- A pane in the nose of an indoor robot. A depth camera looks through it in infrared, and guests should not see the camera.
- Opening: a slot with round ends, 86 × 20 mm, in a 3 mm ABS wall. The wall bows at a radius of about 555 mm and leans back about 14°.
- Datum: the slot's centre on the wall's outside. The camera's face is about 14 mm behind it, with four 8 mm lenses within 29 mm of the centre line.
- The outside must be flush, so that a cloth doesn't catch.
- It goes in from behind; 20 mm around the slot is free there, but the wall bends 9 mm below the slot and 19 mm above it.
- Wiped daily with cleaner; trolleys and shoes knock it.
- 500 pieces a year.

Polycarbonate stands the knocks, and a grade that is black to the eye passes the camera's infrared. The bowed, leaning face and the step behind it call for a moulding; a flat cut pane would not lie flush.

The pane is a plug that fills the slot with about 0.3 mm of play all round, and a flange, about 93 × 27 mm, that is bonded to the back of the wall. A knock from outside therefore pushes on the bond, so the flange laps the slot by about 3.5 mm on every side.

The plug is hollowed from behind. Face, rim and flange are all 2 mm, which avoids sink marks and keeps the camera's path through the plastic even. The sides have 0.6° of draft, narrowing outward, which also leads the plug into the slot.

CAD program (build123d, mm):

```python
"""Sensor window. z points out of the nose and y up; the origin lies 6.3 mm ahead of the slot's centre on the wall's outside."""

import math
from build123d import *

WALL = 3  # formed ABS shells
HALF_W, NOSE_Y, TAIL_Y = 214, -252, 250
NOSE_R, SHOULDER_R, TAIL_R = 560, 115, 60
SHELL_DRAFT = 1
SHELL_LOW_Z = 46
FASCIA_DEEP = 11
FASCIA_FOOT_Z = 140
FASCIA_KNEE_Z = 188
WINDOW_W, WINDOW_H, WINDOW_Z = 86, 20, 159
LIGHT_H = 12
LENS_T = 2
LENS_PLAY = 0.15
LENS_DRAFT = 0.6


def sin(degrees):
    return math.sin(math.radians(degrees))


def cos(degrees):
    return math.cos(math.radians(degrees))


def tan(degrees):
    return math.tan(math.radians(degrees))


def rounded_path(points, closed=False):
    """Lines through points (u, v); a third number rounds that corner."""
    edges, ends, n = [], [], len(points)
    for k, p in enumerate(points):
        corner = Vector(p[0], p[1])
        if len(p) < 3 or not p[2]:
            ends.append((corner, corner))
            continue
        back, on = ((Vector(*points[i % n][:2]) - corner).normalized() for i in (k - 1, k + 1))
        half = back.get_angle(on) / 2
        ends.append((corner + back * (p[2] / tan(half)), corner + on * (p[2] / tan(half)), corner + (back + on).normalized() * (p[2] / sin(half) - p[2])))
    for k, end in enumerate(ends):
        if len(end) == 3:
            edges.append(Edge.make_three_point_arc(end[0], end[2], end[1]))
        if (k < n - 1 or closed) and (ends[(k + 1) % n][0] - end[1]).length > 1e-6:
            edges.append(Edge.make_line(end[1], ends[(k + 1) % n][0]))
    return Wire(edges)


def upward(face):
    return face if face.normal_at().Z > 0 else -face


def outline(points):
    """A face within points (u, v), with rounded corners where a radius is given."""
    return upward(Face(rounded_path(points, closed=True)))


def both_halves(points):
    return [*points, *((-p[0], *p[1:]) for p in points[::-1])]


def mirrored(parts):
    """A face from the right half of its outline: lines (two points) and arcs (three)."""
    parts = parts + [[(-x, y) for x, y in part] for part in parts if abs(part[0][0] + part[-1][0]) > 1e-6]
    return upward(Face(Wire([Edge.make_three_point_arc(*part) if len(part) == 3 else Edge.make_line(*part) for part in parts])))


def plan(inset=0.0):
    """The chassis from above: a bowed nose, round shoulders, straight sides and a flat tail."""
    cx = HALF_W - SHOULDER_R
    turn = math.degrees(math.asin(cx / (NOSE_R - SHOULDER_R)))
    cy = NOSE_Y + NOSE_R - (NOSE_R - SHOULDER_R) * cos(turn)
    shoulder = [(cx + (SHOULDER_R - inset) * sin(a), cy - (SHOULDER_R - inset) * cos(a)) for a in (turn, 50, 90)]
    tail = [(HALF_W - TAIL_R + (TAIL_R - inset) * cos(a), TAIL_Y - TAIL_R + (TAIL_R - inset) * sin(a)) for a in (0, 45, 90)]
    flip = lambda p: (-p[0], p[1])
    return mirrored([[flip(shoulder[0]), (0, NOSE_Y + inset), shoulder[0]], shoulder, [shoulder[2], tail[0]], tail, [tail[2], flip(tail[2])]])


def shell_inset(z):
    return (z - SHELL_LOW_Z) * tan(SHELL_DRAFT)


def fascia_inset(z):
    return shell_inset(z) + (z - FASCIA_FOOT_Z) * FASCIA_DEEP / (FASCIA_KNEE_Z - FASCIA_FOOT_Z)


def tapered(inset, z0, z1, edge_r=0.0, slope=shell_inset):
    """The plan between two heights, with its draft and a rounded edge at z1."""
    with BuildPart() as block:
        loft([Pos(0, 0, z) * plan(inset + slope(z)) for z in (z0, z1)], ruled=True)
        if edge_r:
            fillet(block.edges().filter_by_position(Axis.Z, z1 - 0.01, z1 + 0.01), edge_r)
    return block.part


def slot(ends, z, height=LIGHT_H):
    with BuildSketch(mode=Mode.PRIVATE) as sketch:
        with Locations((sum(ends) / 2, z)):
            SlotOverall(abs(ends[1] - ends[0]), height)
    return sketch.sketch.face()


WINDOW = Plane((0, NOSE_Y, WINDOW_Z), (1, 0, 0), (0, -1, 0))


def window_wall(inset):
    return WINDOW.to_local_coords(tapered(inset, WINDOW_Z - 40, WINDOW_Z + 40, slope=fascia_inset))


def pane_forms(wall, length, height, flange_h, deep):
    """A pane that fills a slot in a wall, with a flange behind it: its outside, what lies behind the flange, and its hollow."""
    def through(face, inset):
        return extrude(Pos(0, 0, deep) * face, 60, taper=LENS_DRAFT, mode=Mode.PRIVATE) & wall(inset)

    plug = slot((-length / 2, length / 2), 0, height - 2 * LENS_PLAY)
    flange = outline(both_halves([(length / 2 + 4, y, 4) for y in (-flange_h / 2, flange_h / 2)]))
    hollow = slot((LENS_T - length / 2, length / 2 - LENS_T), 0, height - 2 * LENS_PLAY - 2 * LENS_T)
    return through(plug, 0).fuse(through(flange, WALL + LENS_PLAY)), wall(WALL + LENS_PLAY + LENS_T), through(hollow, LENS_T)


def window_forms():
    return pane_forms(window_wall, WINDOW_W - 2 * LENS_PLAY, WINDOW_H, WINDOW_H + 7, -18)


outside, behind, hollow = window_forms()
with BuildPart() as pane:
    add(outside)
    add(behind, mode=Mode.SUBTRACT)
    add(hollow, mode=Mode.SUBTRACT)

result = pane.part
```
